Two LEDs and a photodiode must look out of a probe's nose without seeing each other, and the piece that holds them must also stop liquid epoxy, poured behind it to a depth of about 130 mm. The datum is a step in the nose's bore: behind it the bore is 13.2, ahead it is 10.7 as far as 2.2, then 9.6, and a circuit board ends 7.5 behind. The LEDs, 3 across and 5 long, sit at (±2, 1.75) and each feeds a 1.5 mm light rod running forward; the photodiode, the same size, is at (0, -1.75) behind a 3 x 2 red filter, and a coil further forward sends two 1 mm pins back to the board at (±2.9, -1.3). Yearly need: 5,000.

Black ABS blocks light and bonds well, and moulding places five holes of three kinds in one shot.

The rear barrel is 12 across and 5.5 long; its shoulder stops on the step. Ahead of it a seat 9.1 across carries an O-ring of 1 mm cord in the 10.7 bore: (10.7 - 9.1) / 2 = 0.8, a squeeze of 20%, which dams the epoxy. The mould parts at the shoulder, so no seam crosses that seat.

The LED pockets are 5 deep and taper from 3.14 to 3.05, which centres the cases. Each continues as a 1.56 hole for its rod. The photodiode's pocket is 5.5 deep and opens into a 3.06 hole for the filter. About 0.9 of black plastic remains between neighbouring pockets. Whatever is bonded into a hole also shuts it against the epoxy. Overall length is 8.5.

The model, in CadQuery:

```python
"""Optics holder. Plugs the nose: its O-ring seals the rim, and each hole is shut by what is bonded into it.
z runs forward from the barrel's rear face; the step in the nose's bore, the brief's datum, is at z = 5.5."""

from math import radians, tan
import cadquery as cq

RING_GAP = 0.8
HOLDER_L = 8.5
BARREL_L = 5.5
BARREL_R = 6
COLLAR_L = 0.8
DAM_R = 5.35
LED_X = 2
DIODE_Y = 1.75
LED_D = 3
LED_L = 5
LEDS = [(-LED_X, DIODE_Y), (LED_X, DIODE_Y)]
COIL_PIN_D = 1
COIL_PINS = [(-2.9, -1.3), (2.9, -1.3)]
ROD_D = 1.5


def posts(places, diameter, low, high, draft):
    """Bosses or holes along z; the diameter holds at low, and they widen upward by the draft."""
    post = cq.Solid.makeCone(diameter / 2, diameter / 2 + (high - low) * tan(radians(draft)), high - low)
    return cq.Workplane("XY", origin=(0, 0, low)).pushPoints(places).eachpoint(post, useLocalCoordinates=True)


def turned(*profile):
    """A profile of (r, z), revolved about z."""
    return cq.Workplane("XZ").polyline(profile).close().revolve(360, (0, 0, 0), (0, 1, 0))


seat, collar = DAM_R - RING_GAP, BARREL_L + COLLAR_L
holder = (
    turned((0, 0), (BARREL_R - 0.1, 0), (BARREL_R, BARREL_L), (DAM_R - 0.1, BARREL_L), (DAM_R - 0.1, collar), (seat, collar), (seat, HOLDER_L - 0.4), (seat - 0.15, HOLDER_L), (0, HOLDER_L))
    .cut(posts([(0, -DIODE_Y)], LED_D + 0.16, 0, BARREL_L, -0.5))
    .cut(posts(LEDS, LED_D + 0.14, 0, LED_L, -0.5))
)
for places, d in (([(0, -DIODE_Y)], LED_D), (LEDS, ROD_D), (COIL_PINS, COIL_PIN_D)):
    holder = holder.cut(cq.Workplane("XY").pushPoints(places).circle(d / 2 + 0.03).extrude(HOLDER_L))

result = holder
```
